This is the left main member of a spraying drone's frame, running fore and aft and rising 8.5° to the tail. Distances are from its front end.

Arm brackets sit on the outer face at 53.3 and 598.8 mm, near mid-height. Each has four M6 bolts, 30 mm apart along and 32 up, that run through into a cross member on the inner face. Each also has two 10 mm pins 28 mm either side of centre and a 25 mm cable passage, all set plumb to the ground. Legs hang from upright M5 bolts at 9, 88, 562 and 668. Screws of 4.2 mm hold arm rests outside at 214 and 439 (pairs 18 apart), a battery guide inside at 508 and 532, and a load cell on top at 369 and 383. A 4 mm rivet sits outside at 666.

A bracket bends the member upright with up to 183 N m. Cables run inside. We need 20,000 a year.

The member must be hollow for cables, flat on four sides for fixings, and stiff upright. A plain box extrusion in 6063-T6 does all three, so I saw it to 680 mm and drill it in a jig.

The section is 26 x 64 mm with 2.5 mm walls. At the upright leg bolts, the weakest section, about 5,200 mm³ of section modulus is left, so 183 N m gives 35 MPa. The 64 mm height also holds the 32 mm bolt pattern.

Bolts drawn up across a hollow tube would crush it. So the outer wall has 10.2 mm holes for spacer sleeves, and the inner wall only 6.6 mm, where the sleeves bear. The leg bolts work the same way: 8.2 mm below, 5.5 mm above. The 10 mm pin holes go through the outer wall only. The light fittings get 3.3 mm pilot holes for tapping screws, so nobody has to reach a nut inside the tube.

The part in OpenSCAD (millimetres):

```openscad
// Left side tube.
//
// Drawn along y in its own sloping frame, the deck's: the front end is at y = -350, the tail end at y = 330.
// z = 0 is the tube's mid-height, and x = 0 the middle of the craft.

$fn = 96;

SIDES = [1, -1];
CLEAR_5 = 5.5;  // clearance holes
CLEAR_6 = 6.6;
PILOT = 3.3;  // for 4.2 tapping screws
DECK_Z = 551;
DECK_SLOPE = 8.5;
SIDE_IN = 150;
SIDE_OUT = 176;
SIDE_H = 64;
SIDE_WALL = 2.5;
SIDE_FROM = -350;
SIDE_TO = 330;

// Values for each end are listed as [front, rear]
ENDS = [0, 1];
CROSS = [[-293, 504], [246, 588]];  // y, z
PORTS = [for (y = [-15, 15], z = [-16, 16]) [y, z]];  // screw ports of the cross tubes
CABLE_HOLE = 25;
SLEEVE_HOLE = 8.2;  // every bolt through a tube of the frame clamps on a sleeve
SEAT_SLEEVE_HOLE = 10.2;
DOWEL_D = 10;
DOWEL_Y = 28;
ARM_HINGE = [[226, -305, 497], [224, 260, 586]];
ARM_SWEEP = [-30, 38.5];
ARM_RISE = [6.8, -1.5];
ARM_LEAN = [6, 11.5];
ARM_FOLD = [116.4, 123];
HINGE_OFF = 12;
CRADLE_Y = [-142, 98];
CRADLE_SCREW = [9, -55];
CRADLE_LIFT = [-0.3, 1.6];  // a rear arm comes into its cradle from above
TUBE_END_RIVET = 316;
LEG_BOLTS = [[-341, -262], [212, 318]];  // along the side tube
CELL_V = 45;
CELL_SCREWS = [-26, -12];
GUIDE_Y = 168;
GUIDE_SCREWS = [[-10, 560], [10, 594]];
RIVET_D = 4;

SIDE_MID = (SIDE_IN + SIDE_OUT) / 2;
width = SIDE_OUT - SIDE_IN;
top = SIDE_H / 2;
eps = 0.6;

// Rotation matrices
function rot_x(a) = [[1, 0, 0], [0, cos(a), -sin(a)], [0, sin(a), cos(a)]];
function rot_y(a) = [[cos(a), 0, sin(a)], [0, 1, 0], [-sin(a), 0, cos(a)]];
function rot_z(a) = [[cos(a), -sin(a), 0], [sin(a), cos(a), 0], [0, 0, 1]];

// The craft's [y, z] in the deck's frame
function flat(p) =
    let (z = p[1] - DECK_Z)
    [p[0] * cos(DECK_SLOPE) + z * sin(DECK_SLOPE),
     -p[0] * sin(DECK_SLOPE) + z * cos(DECK_SLOPE)];

// Directions of the folded arm: x along the arm, z along the hinge axis.
// The rear arm's frame is turned over.
function folded(end) =
    rot_z(ARM_SWEEP[end]) * rot_y(-ARM_RISE[end]) * rot_x(-ARM_LEAN[end])
    * rot_x(end == 0 ? 0 : 180) * rot_z(ARM_FOLD[end]);

// [y, z] of the cradle's screws on the side tube
function cradle_screws(end) =
    let (
        arm = folded(end),
        along = arm * [1, 0, 0],
        start = ARM_HINGE[end] + arm * [0, -HINGE_OFF, 0],
        z = start[2] + (CRADLE_Y[end] - start[1]) * along[2] / along[1],
        middle = [CRADLE_Y[end], round(z) + CRADLE_LIFT[end]],
        // square to the folded arm; it points down for a front arm
        up = [along[2], -along[1]] / norm([along[1], along[2]]),
        across = [up[1], -up[0]]
    )
    [for (s = SIDES) middle + s * CRADLE_SCREW[0] * across + CRADLE_SCREW[1] * up];

module rounded(size, r) {
    offset(r = r)
        square([size[0] - 2 * r, size[1] - 2 * r], center = true);
}

module tube() {
    translate([SIDE_MID, SIDE_TO, 0])
        rotate([90, 0, 0])
            linear_extrude(height = SIDE_TO - SIDE_FROM)
                difference() {
                    rounded([width, SIDE_H], 3);
                    rounded([width - 2 * SIDE_WALL, SIDE_H - 2 * SIDE_WALL], 3 - SIDE_WALL);
                }
}

module drill(d, depth) {
    translate([0, 0, -eps])
        cylinder(d = d, h = depth + eps);
}

// From the outer face inward, at [y, z]
module hole_inward(at, d, depth) {
    translate([SIDE_OUT, at[0], at[1]])
        rotate([0, -90, 0])
            drill(d, depth);
}

// From the inner face outward, at [y, z]
module hole_outward(at, d, depth) {
    translate([SIDE_IN, at[0], at[1]])
        rotate([0, 90, 0])
            drill(d, depth);
}

module side_tube_holes() {
    for (end = ENDS) {
        // cross tube's bolts, with their sleeves
        for (port = PORTS) {
            hole_inward(flat(CROSS[end] + port), SEAT_SLEEVE_HOLE, 7);
            hole_inward(flat(CROSS[end] + port), CLEAR_6, width + 4);
        }

        hole_inward(flat(CROSS[end]), CABLE_HOLE, width + 9);

        // leg bolts, with their sleeves
        for (v = LEG_BOLTS[end])
            translate([SIDE_MID, v, -top]) {
                drill(SLEEVE_HOLE, 7);
                drill(CLEAR_5, SIDE_H + 4);
            }

        for (at = cradle_screws(end))
            hole_inward(flat(at), PILOT, 5);

        // seat dowels
        for (along = SIDES)
            hole_inward(flat(CROSS[end] + [along * DOWEL_Y, 0]), DOWEL_D, 7);
    }

    for (at = GUIDE_SCREWS)
        hole_outward(flat([GUIDE_Y, 0] + at), PILOT, 5);

    for (v = CELL_SCREWS)
        translate([SIDE_MID, CELL_V + v, top])
            rotate([180, 0, 0])
                drill(PILOT, 5);

    hole_inward([TUBE_END_RIVET, 0], RIVET_D, 5);
}

difference() {
    tube();
    side_tube_holes();
}
```
